A stepper's rotor has two toothed cups, each a 9 mm pile of sheets that share one outline, and this is the sheet that ends each pile flat, against a magnet ring 20 mm across or a 7.5 mm spacer; 16,000 are needed a year. About the shaft's axis it faces a 22 mm stator bore, with teeth 0.55 mm wide at 7.2 degree pitch, across a 0.06 mm gap. It sits on a knurl of 5.1 mm, which must drive it without slipping at its share of 0.44 N m over 36 sheets, and the sheet below raises five pegs, 2 mm wide and 0.25 mm high, evenly spaced on a 14 mm circle.

The stator's 7.2 degree pitch sets 50 teeth, and the gap sets 22 − 2 × 0.06 = 21.88 mm over them. The teeth are 0.55 mm wide, like those they face, and 0.6 mm deep.

Five plain 2 mm holes take the pegs from below, and because the pegs are only 0.25 mm high, the 0.5 mm sheet ends the pile flat. The holes are 72 degrees apart, which is exactly ten teeth, so the teeth line up whichever hole meets which peg.

The bore is 5.05 mm, 0.05 mm under the knurl. Each sheet has to pass only 0.44 / 36 = 0.012 N m, so this grip is enough without a key.

M400-50A sheet is stamped in a progressive die. Punched sheets on a knurl don't run true enough for a 0.06 mm gap, so the teeth are ground to size once the cups are on the shaft. The program draws them as ground, at 21.88 mm. The die must punch them 22.08 mm across, with their flanks carried straight on outward, to leave 0.1 mm a side for grinding.

The part in CadQuery (millimetres):

```python
"""Rotor end lamination."""

from math import cos, pi, radians, sin
import cadquery as cq

SHEET = 0.5
ROTOR_TEETH = 50
STATOR_BORE, AIR_GAP, TOOTH_W, TOOTH_H = 22, 0.06, 0.55, 0.6
PEG_D = 2
ROTOR_PEGS, ROTOR_PEG_CIRCLE = 5, 14  # ten teeth apart, so that the teeth of all sheets line up
CUP_BORE = 5.05
ROTOR_D = STATOR_BORE - 2 * AIR_GAP
TOOTH_PITCH = 360 / ROTOR_TEETH


def polar(radius, angle):
    return radius * cos(radians(angle)), radius * sin(radians(angle))


def turned(point, angle):
    x, y = point
    c, s = polar(1, angle)
    return x * c - y * s, x * s + y * c


def tooth_gaps(radius, depth, angles):
    """The corners of the gap between two teeth at each angle; depth counts outward from radius."""
    half = (2 * pi * radius / ROTOR_TEETH - TOOTH_W) / 2
    face = (radius ** 2 - half ** 2) ** 0.5
    gap = [(face, -half), (radius + depth, -0.75 * half), (radius + depth, 0.75 * half), (face, half)]
    return [[turned(corner, angle) for corner in gap] for angle in angles]


def rotor_gaps():
    return tooth_gaps(ROTOR_D / 2, -TOOTH_H, [(k + 0.5) * TOOTH_PITCH for k in range(ROTOR_TEETH)])


def toothed_circle(radius, gaps):
    outline = cq.Workplane("XY").moveTo(*gaps[0][0])
    for gap, following in zip(gaps, gaps[1:] + gaps[:1]):
        for corner in gap[1:]:
            outline = outline.lineTo(*corner)
        tip = (cq.Vector(*gap[-1]) + cq.Vector(*following[0])).normalized() * radius
        outline = outline.threePointArc((tip.x, tip.y), following[0])
    return outline.close()


def rotor_pegs():
    return [polar(ROTOR_PEG_CIRCLE / 2, turn) for turn in range(0, 360, 360 // ROTOR_PEGS)]


result = (
    toothed_circle(ROTOR_D / 2, rotor_gaps())
    .moveTo(0, 0)
    .circle(CUP_BORE / 2)
    .pushPoints(rotor_pegs())
    .circle(PEG_D / 2)
    .extrude(SHEET)
)
```
